- The part joins an outrunner motor's magnet ring to its shaft and drives the propeller.
- Datum: the ring's end face, z = 0, with +z toward the propeller; sizes in mm.
- Steel ring: 37 outside, 34 bore, to be bonded.
- Fourteen magnets, 5 wide and 1.2 thick, stand evenly inside the ring, with their ends at z = -2.
- Stator: 31 in diameter up to z = -2. Its coils reach z = 0.4 within radius 13.9.
- Shaft: 5.025 in diameter, with a 6.6 collar ending at z = 1.
- Propeller hub: plastic, 14 in diameter, its face at z = 5.5, clamped by a nut on the shaft.
- Torque 0.64 N m at peak; 14,000 rpm.
- Cooling air must pass through. Outdoors, up to 40 °C.
- 8,000 a year.

Ring and shaft must run true to each other, so the spigot and the 5 mm bore are turned in one chucking, from 7075-T6 bar. Windows, teeth and magnet slots are milled afterwards, and the cap is anodised.

The spigot is 33.96 mm in diameter, leaving a thin glue gap. It ends in fourteen fingers with 5.25 mm slots between them. The slot floors stop the magnets at z = -2, and the fingers set their pitch, so no jig is needed.

The inner ceiling at z = 1 clears the coils by 0.6 mm. Six windows open about 350 mm² for air.

The spokes between them are 3 x 3 mm. At 0.64 N m each carries 7.1 N at radius 15, which bends its root by 7.1 x 6.5 / 4.5 = 10 MPa.

The propeller seat has 24 grooves, 0.4 mm deep. The teeth between them bite into the hub, so that torque does not rely on nut friction alone.

CAD program (CadQuery, mm):

```python
"""Bell cap. z = 0 is the shoulder that lies on the flux ring.
STATOR_Z, RING_Z, CAP_Z and SEAT_Z are heights above the motor's foot, which lies 26 mm below that shoulder."""

import math
import cadquery as cq

LEAD_IN = 0.3
STATOR_H = 15
STATOR_Z = 9
POLES = 14
MAGNET_ARC = 17.5
BELL_D, RING_BORE, RING_Z, RING_H = 37, 34, 7, 19  # the ring's wall carries the magnets' flux from pole to pole
CAP_Z = RING_Z + RING_H
SPIGOT_BORE, CEILING, CAP_RIM, CAP_H, CAP_BEVEL = 32, 1, 1.5, 4, 2.5
SPIGOT_L, FINGER_L, MAGNET_SLOT = CAP_Z - STATOR_Z - STATOR_H, 2, 5.25  # the magnets stop on the spigot, between its fingers
SPOKES, SPOKE_W, WINDOW_R, WINDOW_FILLET = 6, 3, (8.5, 15), 1.7
SEAT_D, SEAT_Z = 14, 31.5
TEETH, TOOTH_H, RELIEF_D, RELIEF_H = 24, 0.4, 9, 0.5  # the seat bites into the propeller's hub
SHAFT_D = 5
GLUE_GAP = 0.04


def cap_windows(height):
    spokes = (
        cq.Workplane("XY")
        .polarArray(BELL_D / 4, 0, 360, SPOKES)
        .box(BELL_D / 2, SPOKE_W, height, centered=(True, True, False))
    )
    return (
        cq.Workplane("XY")
        .circle(WINDOW_R[1])
        .circle(WINDOW_R[0])
        .extrude(height)
        .cut(spokes)
        .edges("|Z")
        .fillet(WINDOW_FILLET)
    )


r, spigot, bore, seat, c = BELL_D / 2, (RING_BORE - GLUE_GAP) / 2, SHAFT_D / 2, SEAT_Z - CAP_Z, LEAD_IN
end = -SPIGOT_L - FINGER_L
cap = (
    cq.Workplane("XZ")
    .polyline([
        (bore + c, CEILING), (SPIGOT_BORE / 2, CEILING), (SPIGOT_BORE / 2, end), (spigot - c, end), (spigot, end + c),
        (spigot, 0), (r, 0), (r, CAP_RIM), (r - CAP_BEVEL, CAP_H), (SEAT_D / 2, CAP_H), (SEAT_D / 2, seat), (RELIEF_D / 2, seat),
        (RELIEF_D / 2, seat - RELIEF_H), (bore, seat - RELIEF_H), (bore, CEILING + c),
    ])
    .close()
    .revolve(360, (0, 0, 0), (0, 1, 0))
    .cut(cap_windows(seat))
)

magnet_slots = (
    cq.Workplane("XY", origin=(0, 0, end))
    .polarArray(spigot, MAGNET_ARC / 2, 360, POLES)
    .box(5, MAGNET_SLOT, FINGER_L, centered=(True, True, False))
)

notch = (
    cq.Workplane("XY")
    .box((SEAT_D - RELIEF_D) / 2 + 1, TOOTH_H * math.sqrt(2), TOOTH_H * math.sqrt(2))
    .rotate((0, 0, 0), (1, 0, 0), 45)
    .val()
)
notches = (
    cq.Workplane("XY", origin=(0, 0, seat))
    .polarArray((RELIEF_D + SEAT_D) / 4, 0, 360, TEETH)
    .eachpoint(lambda loc: notch.moved(loc))
)

result = cap.cut(magnet_slots).cut(notches)
```
